- Steadies the free tip of a ball screw inside the hollow rod that the screw moves.
- Screw tip: a 6 mm journal, 7.5 mm long between a 10 mm shoulder and a circlip. It turns at up to 6,000 rpm.
- Rod: stainless tube with a 12.5 mm bore, not machined inside, sliding past at up to 1 m/s.
- Side load: light, only the tip's whirl.
- Air in the rod must get past.
- Runs with a trace of grease, from 0 to 60 °C, and must never jam.
- Yearly need: 3,000.

The ring rubs on two steel surfaces, one turning and one sliding, with little grease and little load. Acetal does that without scoring the tube. A plain ring at 3,000 a year does not justify a mould, so it is turned from bar.

The outside is 12.15 mm, 0.35 mm under the tube's nominal bore. Acetal grows by about 0.05 mm over 40 K at this size, so it stays free when hot, even in a tube a little under size. The same gap lets the air through.

The bore is 6.08 mm, which leaves 0.08 mm of play on the journal: looser than a close running fit. In all the tip can stray by about 0.2 mm from the axis.

It is 7 mm long and has 0.5 mm of end play between shoulder and circlip. Both outer edges are chamfered by 0.3 mm, to ride over marks in the bore.

The part in CadQuery (millimetres):

```python
"""Tip support."""

import cadquery as cq

LEAD_IN = 0.3
SUPPORT_D, SUPPORT_BORE, SUPPORT_L = 12.15, 6.08, 7  # runs free in the rod's unmachined bore, also when warm
d = SUPPORT_D
bore = SUPPORT_BORE
length = SUPPORT_L

ring = (
    cq.Workplane("XY")
    .circle(d / 2)
    .extrude(length)
    .edges("%CIRCLE")
    .chamfer(LEAD_IN)
    .cut(cq.Workplane("XY").circle(bore / 2).extrude(length, both=True))
)

result = ring
```
